We need a bench support for the front of a drone's port boom while its motors and rudder are tested without propellers. Take the bench top and the support's centreline as datum, seen from the boom's nose.

The boom is a full oval there, 126 mm wide and 152 high (superellipse, power 2.5). Its axis lies 202 mm above the bench and 0.7 mm right of the centreline. Its top leans 11° to the right, and it runs 1.6° off level and 1.4° off square. A second support stands on the same bench, its edge 149 mm left of the centreline.

Allow 45 N, the whole weight of a boom. The paint mustn't be marked, and the boom mustn't roll. It is lifted in and out from above, by hand. Sixty a year, for indoor use.

The boom must drop in from above and then stay upright, so I draw a U: a block 286 mm wide and 305 high with a slot of 170 mm. That leaves about 20 mm for fingers on each side of the oval, and 6 mm to the next support.

Dense foam is soft enough for the paint, and a router cuts the whole outline from a 60 mm slab in one set-up. The slot's floor is hollowed to the oval, turned by the same 11°. The hollow is about 16 mm deep, and since the section isn't round, it stops rolling. I cut it 0.5 mm tight so the foam grips.

The bed is some 90 mm wide, so 45 N over 90 × 60 mm is only 0.008 MPa. The cut is square, though the boom runs 1.6° off; over half the thickness that is 0.8 mm, which the foam takes up. The posts are 58 mm wide and rise about 26 mm above the boom's crown.

The part in CadQuery (millimetres):

```python
"""Port front cradle, drawn lying on its back: the bench top is y = 0 with y up, the centreline is x = 0, and z points toward the boom's nose."""

import math
import cadquery as cq

HALF_WIDTH, HALF_HEIGHT, FULLNESS = 63, 76, 2.5  # the section is a full oval
NOSE_LENGTH, NOSE_PLAN, NOSE_SIDE = 300, 2.75, 3.4  # powers of the nose's outline in plan and from the side
TAPER_START, TAPER_END, TAPER_EASE = 1540, 2172, 150
TAIL_HALF_WIDTH, TAIL_KEEL = 12, 26
SEAM_GAP = 0.5
STARBOARD, PORT = 1, -1
NOSE_AT = {STARBOARD: (11, -2, 112), PORT: (314, -103, 214)}
ATTITUDE = {STARBOARD: (1.3, 0.5, 9.5), PORT: (1.4, -1.6, 11)}
CRADLE_THICK, CRADLE_CORNER, CRADLE_BED = 60, 40, 16
CRADLES = {"starboard front": (STARBOARD, 293, -142, 154, 256, 58), "port front": (PORT, 287, 160, 446, 305, 58),
           "starboard rear": (STARBOARD, 1900, -180, 84, 282, 67), "port rear": (PORT, 1860, 122, 427, 299, 67)}


def boom_size(y):
    """Half width, crown and keel of the boom's outside at station y."""
    if y < NOSE_LENGTH:
        rest = 1 - y / NOSE_LENGTH
        height = HALF_HEIGHT * math.sqrt(1 - rest ** NOSE_SIDE)
        return HALF_WIDTH * math.sqrt(1 - rest ** NOSE_PLAN), height, height
    run = lambda at: math.hypot(max(at - TAPER_START, 0), TAPER_EASE) - TAPER_EASE
    share = run(y) / run(TAPER_END)
    return HALF_WIDTH - (HALF_WIDTH - TAIL_HALF_WIDTH) * share, HALF_HEIGHT, HALF_HEIGHT - (HALF_HEIGHT - TAIL_KEEL) * share


def oval(half, crown, keel, count=32):
    points = []
    for k in range(count):
        turn = math.radians(225 + 360 * k / count)
        c, s = math.cos(turn), math.sin(turn)
        reach = (abs(c) ** FULLNESS + abs(s) ** FULLNESS) ** (-1 / FULLNESS)
        points.append((half * c * reach, (crown if s > 0 else keel) * s * reach))
    return points


def boom_section(y, inset=0.0):
    return oval(*(size - inset for size in boom_size(y)))


def boom_place(side):
    yaw, pitch, roll = ATTITUDE[side]
    return (
        cq.Location(NOSE_AT[side])
        * cq.Location((0, 0, 0), (0, 0, 1), yaw)
        * cq.Location((0, 0, 0), (1, 0, 0), pitch)
        * cq.Location((0, 0, 0), (0, 1, 0), roll)
    )


name = "port front"

side, front, left, right, height, post = CRADLES[name]
y = front + CRADLE_THICK / 2 - NOSE_AT[side][1]
centre, width = (boom_place(side) * cq.Location((0, y, 0))).toTuple()[0], right - left

opening = (
    cq.Workplane("XY")
    .box(width - 2 * post, 2 * height, CRADLE_THICK, centered=(True, False, False))
    .edges("|Z")
    .fillet(CRADLE_CORNER)
    .translate((0, centre[2] - boom_size(y)[2] + CRADLE_BED, 0))
)

section = boom_section(y, SEAM_GAP)
boom = (
    cq.Workplane("XY")
    .transformed(offset=(centre[0] - (left + right) / 2, centre[2], 0), rotate=(0, 0, -ATTITUDE[side][2]))
    .spline(section, periodic=True, parameters=list(range(len(section) + 1)), makeWire=True)
    .extrude(CRADLE_THICK)
)

result = (
    cq.Workplane("XY")
    .box(width, height, CRADLE_THICK, centered=(True, False, False))
    .cut(opening)
    .cut(boom)
)
```
